A vacuum pump's rotor drives a small oil pump at its tail. Design the body in which it turns; positions are (x, y) in mm from the shaft, y up.

- Flow: about 1 l/min at 1,440 rpm and 1.8 bar.
- Rotor: a steel nose of 18.94 mm reaches 8.9 mm beyond the end plate. Over the first 2.2 mm a cone leads down to it from the 22 mm journal. Seen from the cover, with x to the right, the rotor turns clockwise.
- Vane: laminate, 22.5 mm long, 3.92 mm thick, 4.4 mm high, its ends rounded to half its thickness, sliding right through the nose.
- End plate: M4 threads at (−12, 20) and (10, −34); receives oil at (11.5, −22). A 32 mm lip seal lies in its face and must be kept in. Its spill outlet at (38, −22) stays open.
- Cover: a flat plate with an 11 mm intake at (−16, −22). A 14 mm strainer disc, 1 mm high, fits beneath it.
- Runs in oil at an estimated 70 °C.
- 3,000 a year.

A 23 mm chamber, 1.95 mm above the shaft and 4.5 mm deep, gives the flow. With the vane level, the space above it exceeds the space below by 89 mm², so the pump moves 2 × 89 × 4.5 × 1,440 = 1.15 l/min before leakage. Under the nose 0.08 mm remains as the seal.

The depths add up to 9 mm: 4.5 mm of chamber, a 2 mm floor and a 2.5 mm recess for the rotor's cone. That recess is 25 mm wide, so the iron around it still covers the rim of the 32 mm seal.

The body centres itself by a 19 mm hole on the nose. Its 4.5 mm screw holes leave the M4 screws room for that. Grey iron suits a hole in which steel turns. The body is sand cast and ground on both faces.

Both ports lie 3 mm below the shaft, where the level vane always parts them. The strainer is pressed into a 13.96 mm seat.

CAD program (FreeCAD, mm):

```python
"""Oil pump body. Centres itself on the shaft, and shuts the tail seal into its seat."""

import FreeCAD as App
import Part
from FreeCAD import Vector
from math import radians, tan

PUMP_T = 9
BEARING_D = 22
OIL_ROTOR = 19
OIL_BORE = 23
OIL_OFFSET = 1.95
OIL_DEPTH = 4.5
OIL_CONE = 2.5
OIL_PORT = -3  # both ports lie under the level vane, so that it always parts them
DISTRIBUTOR_Y = -22
OIL_MESH = 14
OIL_INTAKE = (-16, -22)
OIL_DELIVERY = (11.5, DISTRIBUTOR_Y)
COVER_SCREWS = [(-12, 20), (10, -34)]
WAY = {"+Z": Vector(0, 0, 1), "-Z": Vector(0, 0, -1)}


def on(z, *points):
    return [Vector(x, y, z) for x, y in points]


# kind, way, at, d, depth
PUMP_CUTS = {
    "screw holes": ("drill", "-Z", on(0, *COVER_SCREWS), 4.5, PUMP_T),
    "room for the cone": ("flat", "-Z", on(0, (0, 0)), BEARING_D + 3, OIL_CONE),
    "shaft hole": ("bore", "+Z", on(PUMP_T, (0, 0)), OIL_ROTOR, PUMP_T),
    "chamber": ("bore", "+Z", on(PUMP_T, (0, OIL_OFFSET)), OIL_BORE, OIL_DEPTH),
    "intake": ("flat", "+Z", on(PUMP_T, OIL_INTAKE), 11, 4),
    "strainer seat": ("flat", "+Z", on(PUMP_T, OIL_INTAKE), OIL_MESH - 0.04, 1),
    "suction channel": ("channel", "+Z", on(PUMP_T, (-8, OIL_PORT), (OIL_INTAKE[0], OIL_PORT), OIL_INTAKE), 4, 4),
    "delivery channel": ("channel", "+Z", on(PUMP_T, (8, OIL_PORT), (16, OIL_PORT), OIL_DELIVERY), 4, 4),
    "delivery hole": ("drill", "+Z", on(PUMP_T, OIL_DELIVERY), 4.5, PUMP_T)}


def cut_holes(part, table):
    """Takes the features of a hole table out of the part."""
    for kind, way, at, d, depth in table.values():
        inward = WAY[way] * -1
        tools = [Part.makeCylinder(d / 2, depth, p, inward) for p in at]
        if kind == "channel":
            for a, b in zip(at, at[1:]):
                side = inward.cross(b - a).normalize() * (d / 2)
                strip = Part.makePolygon([a - side, b - side, b + side, a + side, a - side])
                tools.append(Part.Face(strip).extrude(inward * depth))
        for tool in tools:
            part = part.cut(tool)
        part = part.removeSplitter()
    return part


def slab(x0, x1, y0, y1, r, z):
    """A rounded rectangle by its edges, at height z."""
    up = Vector(0, 0, 1)
    return Part.Wire([
        Part.makeLine(Vector(x0 + r, y0, z), Vector(x1 - r, y0, z)),
        Part.makeCircle(r, Vector(x1 - r, y0 + r, z), up, 270, 360),
        Part.makeLine(Vector(x1, y0 + r, z), Vector(x1, y1 - r, z)),
        Part.makeCircle(r, Vector(x1 - r, y1 - r, z), up, 0, 90),
        Part.makeLine(Vector(x1 - r, y1, z), Vector(x0 + r, y1, z)),
        Part.makeCircle(r, Vector(x0 + r, y1 - r, z), up, 90, 180),
        Part.makeLine(Vector(x0, y1 - r, z), Vector(x0, y0 + r, z)),
        Part.makeCircle(r, Vector(x0 + r, y0 + r, z), up, 180, 270)])


def pump_outline(z, inset):
    return slab(-28 + inset, 28 - inset, -43 + inset, 29 - inset, 10 - inset, z)


def iron_blank(outline, length):
    """A sand casting, parted at half its length and drafted both ways."""
    draft = length / 2 * tan(radians(1.1))
    sections = [outline(0, draft), outline(length / 2, 0), outline(length, draft)]
    return Part.makeLoft(sections, True, True)


result = cut_holes(iron_blank(pump_outline, PUMP_T), PUMP_CUTS)
Part.show(result)
```
